- Job: the upright column of a hand-guided glass manipulator that stands on a loose ballast base.
- Below: a flat foot plate, height 0. Above: a butt-weld pipe reducer, 219.1 outside and 8 thick, starting at height 1803.
- Load: 12.3 kN m of bending from any side, constant over the height. Its tilt may lower the load, 2.75 m out, by no more than 5 mm.
- The column counts as ballast and must weigh at least 225 kg.
- A 14 mm air hose enters at height 110 through a G1/2 fitting and rises inside.
- Four gussets stand on the diagonals, up to height 334.
- Indoors, painted with the base. 20 a year.

Ballast settles the wall, not strength. At 220 outside, which meets the reducer, a 25 mm wall over 1803 mm weighs 217 kg and falls short. A 30 mm wall gives 253 kg.

Bending is then mild: 12.3 kN m / 753 cm3 = 16 N/mm2. The top tilts by 12.3e6 x 1803 / (210,000 x 82.8e6) = 0.0013 rad, which lowers the load by 3.5 mm.

I take thick-walled S355 tube, since it welds well to foot plate, gussets and reducer. It is sawn square at both ends, and nothing else is machined except one radial hole, tapped G1/2, at height 110. The hole lies midway between two gussets, so a spanner reaches the fitting. The 30 mm wall holds the whole thread without a welded boss, and the 160 bore leaves ample room for the hose to turn upward.

The model, in CadQuery:

```python
"""Pillar tube."""

import cadquery as cq

G12 = 20.96
BASE_TOP = 220
SOLE_T = 15
PILLAR, PILLAR_TOP = (220, 30), 2038
PILLAR_Z = BASE_TOP + SOLE_T
INLET_H = 110  # air inlet at the back

tube = (
    cq.Workplane("XY")
    .circle(PILLAR[0] / 2)
    .circle(PILLAR[0] / 2 - PILLAR[1])
    .extrude(PILLAR_TOP - PILLAR_Z)
)

inlet = (
    cq.Workplane("XZ", origin=(0, PILLAR[0] / 2, INLET_H))
    .circle(G12 / 2)
    .extrude(2 * PILLAR[1])
)

result = tube.cut(inlet)
```
